Half a turn of a finger knob must lock a surveying instrument to its levelling base. This shaft carries the motion through the base's wall. Measure from the wall's inner face, on the shaft's axis.

- The wall has a 7 mm bore, 9.7 mm long. A spring washer, 7.2 x 12 mm and 0.5 mm high, lies against its inner face.
- The knob lies on the outer face. It has a 5.94 mm bore, 6.8 mm deep, and a 2 mm cross pin 3.5 mm from its back. This pin stands upright at both ends of the half turn.
- A slotted tab, 9.3 mm inside the wall, must move 6.4 mm against about 80 N. A 4 x 10 mm pin drives it.
- A 3 x 8 mm stop pin must meet ledges 7.2 to 10.8 mm either side of the axis, within 5.3 mm of the wall. The tab moves level, and both ledges face down, 1.5 mm above the axis.
- It works greased, in rain and dust.
- We need 2,000 a year.

A 6.4 mm stroke from half a turn means a crank throw of 3.2 mm. I turn the shaft from stainless 303, which resists rain and cuts freely.

A head 13 mm across and 6.2 mm long holds both pins and bears on the spring washer. The crank pin's hole is reamed 3.2 mm off centre in the head's face. The stop pin's hole enters the rim on the opposite side, halfway along the head, so the two blind holes don't meet. Both are 0.03 mm under pin size for a press fit.

The journal is 6.96 mm, which gives 0.04 mm of play in the bore. It ends level with the wall's outer face. A 6 mm end, 6.5 mm long, presses into the knob, and a 2.05 mm cross hole, square to the crank throw, takes the pin that secures it.

The model, in OpenSCAD:

```openscad
/* Lock shaft. The free face of its head lies on z = 0, 6.7 mm inside the wall's
   inner face; +z runs out through the wall to the knob. */

$fn = 96;

PIN_FIT = 0.03;  // a pressed pin's hole is reamed so much under size
LOCK_Y = [-57, -47.3];
LOCK_THROW = 3.2;
LOCK_D = 7;  // the lock shaft is greased
CRANK_T = 6.2;
CRANK_PIN = [4, 10];
CRANK_SEAT = 4.4;
LOCK_WASHER = 0.5;
KNOB_SEAT = CRANK_T + LOCK_WASHER + LOCK_Y[1] - LOCK_Y[0];
STOP_PIN = [3, 8];
STOP_PIN_AT = [-2, 0, CRANK_T / 2];
KNOB_PIN = [2, 12];  // through knob and shaft
KNOB_PIN_AT = 3.5;

head_r = 13 / 2;
shaft_r = (LOCK_D - 0.04) / 2;
knob_r = 6 / 2;
top = KNOB_SEAT + 6.5;
chamfer = 0.2;
eps = 1;  // cutters start this far outside the face they open

// The shaft along +z from its head
module turned() {
    rotate_extrude()
        polygon([
            [0, 0],
            [head_r - chamfer, 0],
            [head_r, chamfer],
            [head_r, CRANK_T - chamfer],
            [head_r - chamfer, CRANK_T],
            [shaft_r, CRANK_T],
            [shaft_r, KNOB_SEAT - chamfer],
            [shaft_r - chamfer, KNOB_SEAT],
            [knob_r, KNOB_SEAT],
            [knob_r, top - chamfer],
            [knob_r - chamfer, top],
            [0, top]
        ]);
}

// Blind hole down from z = 0: reamed to depth, with the drill's core and point below
module reamed_hole(d, depth) {
    r = d / 2;
    core = (d - 0.2) / 2;
    floor_z = -depth - 0.6;
    rotate_extrude()
        polygon([
            [0, eps],
            [r, eps],
            [r, -depth],
            [core, -depth],
            [core, floor_z],
            [0, floor_z - core * tan(20)]
        ]);
}

module through_hole(d, depth) {
    translate([0, 0, -depth - 0.3])
        cylinder(d = d, h = depth + 0.3 + eps);
}

difference() {
    turned();

    // crank pin hole
    translate([LOCK_THROW, 0, 0])
        rotate([180, 0, 0])
            reamed_hole(CRANK_PIN[0] - PIN_FIT, CRANK_SEAT);

    // stop pin hole
    translate([-head_r, 0, STOP_PIN_AT[2]])
        rotate([0, -90, 0])
            reamed_hole(STOP_PIN[0] - PIN_FIT, 4.5);

    // knob pin hole
    translate([0, knob_r, KNOB_SEAT + KNOB_PIN_AT])
        rotate([-90, 0, 0])
            through_hole(KNOB_PIN[0] + 0.05, 2 * knob_r);
}
```
